Two brackets hold the ends of a lifting screw in a mast. Each is a horizontal plate that meets an upright back plate at 90 degrees, and this piece stiffens that corner on both sides.
- The back plate is 92 mm high and the horizontal plate reaches 151 mm forward. Both are mild steel and joined by a weld along the inner corner.
- The piece stands 74 mm to the side of the screw. Screw heads on the back plate leave it free from 62 mm outward, and both plates end at 84 mm.
- The upper bracket bears 4.0 kN, 88 mm in front of the back plate. Two pieces share it.
- The corner must stay square, since bearings are aligned from it.
- 600 a year, four in each product.

Each gusset takes half of 4,000 N × 88 mm, or 176 N m. Its sloping edge lies 53 mm from the corner, so about 3.3 kN runs along it. A triangle of 6.35 mm S235 carries that easily, and fits between the screw heads and the plates' edges with room for a weld on both faces.

The legs are 66 and 68 mm long, which covers about three quarters of the back's height.

All three corners are cut. The 8 mm clip at the right angle bridges the weld between the two plates, so the gusset seats on flat metal. The outer tips end in 8 mm blunt edges, since a sharp tip would melt away under the arc.

It is a flat laser-cut piece with no holes and no bends, and it fits either way round, so one part serves all four places.

The part in CadQuery (millimetres):

```python
"""Bracket gusset."""

import cadquery as cq

T_WALL = 6.35
GUSSET_L = 66
GUSSET_H = 68
GUSSET_CLIP = 8

result = (
    cq.Workplane("XY")
    .polyline([
        (GUSSET_CLIP, 0),
        (GUSSET_L, 0),
        (GUSSET_L, GUSSET_CLIP),
        (GUSSET_CLIP, GUSSET_H),
        (0, GUSSET_H),
        (0, GUSSET_CLIP),
    ])
    .close()
    .extrude(T_WALL)
)
```
